A piston carries a position magnet, a brittle ring 38 x 28 x 4, and something in front of it must keep it in place and take the blow if the cylinder overruns. The piston's nose is 23.9 mm in diameter and 7 mm long, ahead of a shoulder 27.9 mm in diameter with a 0.3 mm edge chamfer; the magnet's front face lies 0.2 mm behind that shoulder. The blow comes from a fixed rubber washer, 37.8 mm outside and 28 mm inside, at up to 1,500 N. All this slides in a 40 mm bore, with magnetic switches outside it. Provide for 500 a year.

The load must go round the magnet. The collar's 24 mm bore is smaller than the piston's 27.9 mm shoulder, so it seats there and stays 0.2 mm clear of the magnet. After the chamfers about 110 mm² bears, or 14 MPa at 1,500 N.

The outside is 38 mm, which covers the magnet, clears the barrel by 1 mm all round and meets the rubber on about 480 mm²: 3.1 MPa. The length is 7 mm, flush with the end of the nose.

Steel next to the magnet would draw its field away from the switches, so the collar is 6061-T6, turned from tube. One M3 hole at mid-length, tapped through the 7 mm wall, takes a set screw onto the nose. The screw only keeps the collar from sliding off, since the blow presses it onto its shoulder.

The model, in CadQuery:

```python
"""Magnet collar."""

import cadquery as cq

EDGE = 0.3
MAGNET_D = 38
COLLAR_BORE = 24
COLLAR_L = 7
COLLAR_BOLT = 3

collar = (
    cq.Workplane("XY")
    .circle(MAGNET_D / 2)
    .circle(COLLAR_BORE / 2)
    .extrude(COLLAR_L)
    .edges("%CIRCLE")
    .chamfer(EDGE)
)

# the bolt hole goes through the +x wall only
bolt_hole = (
    cq.Workplane("YZ", origin=(0, 0, COLLAR_L / 2))
    .circle(COLLAR_BOLT / 2)
    .extrude(MAGNET_D)
)

result = collar.cut(bolt_hole)
```
